In a small steering servo, a fixed gear pin needs its upper end steadied in a glass-filled nylon cover.

- Pin: hardened steel, 1.78 mm across. It is already fast at its foot and must slide in as the cover goes on.
- Datum: the lower face of this part, z 0. The pin ends at z 2.15.
- A steel gear turns below and may rub on that face. Its end is a ring up to 4.4 mm across.
- The cover's boss is 6.6 mm across and starts at z 0.35; 2.05 mm of its depth is available. Its hole will be made to suit.
- The pin pushes sideways with up to 158 N at stall. Keep the nylon below 25 MPa.
- The part must stay in the cover when the cover is lifted off.
- Quantity: 30,000 a year.

A 1.78 mm pin pressing straight on the nylon would put about 50 MPa on it. A turned brass bush spreads the load. It is 4.03 mm outside and bears on 1.6 mm between the chamfers of bush and hole, so 158 N / (4.03 x 1.6 mm) is 24.5 MPa, and the boss keeps a wall of 1.3 mm.

The outside is knurled and 0.03 mm larger than a 4 mm hole, so the bush stays in the cover. A 0.15 mm chamfer starts it squarely.

The bore is reamed to 1.8 mm, a slip fit with 0.02 mm of play. A 0.3 mm lead-in at the lower face finds the pin as the cover comes down. The bush is 2.4 mm long, so its flat brass face stands 0.35 mm proud of the boss and takes the gear's rubbing in place of the nylon.

The part in OpenSCAD (millimetres):

```openscad
// Middle bush. Slides over the head of the middle pin.

$fn = 96;

LEAD_IN = 0.3;
MIDDLE_BORE = 1.8;
BUSH_SEAT_D = 4;
MIDDLE_BUSH_L = 2.4;
BUSH_CHAMFER = 0.15;
BUSH_PRESS = 0.03;

// A solid about z from its [diameter, z] corners.
module round_body(profile) {
    rotate_extrude()
        polygon([for (p = profile) [p[0] / 2, p[1]]]);
}

// [diameter, z] of a bush's outside, from its thrust face to the chamfered end that goes in first.
function bush_profile(length) =
    let (outside = BUSH_SEAT_D + BUSH_PRESS)
    [
        [outside, 0],
        [outside, length - BUSH_CHAMFER],
        [outside - 2 * BUSH_CHAMFER, length]
    ];

bore = MIDDLE_BORE;

round_body([
    [bore + 2 * LEAD_IN, 0],
    each bush_profile(MIDDLE_BUSH_L),
    [bore, MIDDLE_BUSH_L],
    [bore, LEAD_IN]
]);
```
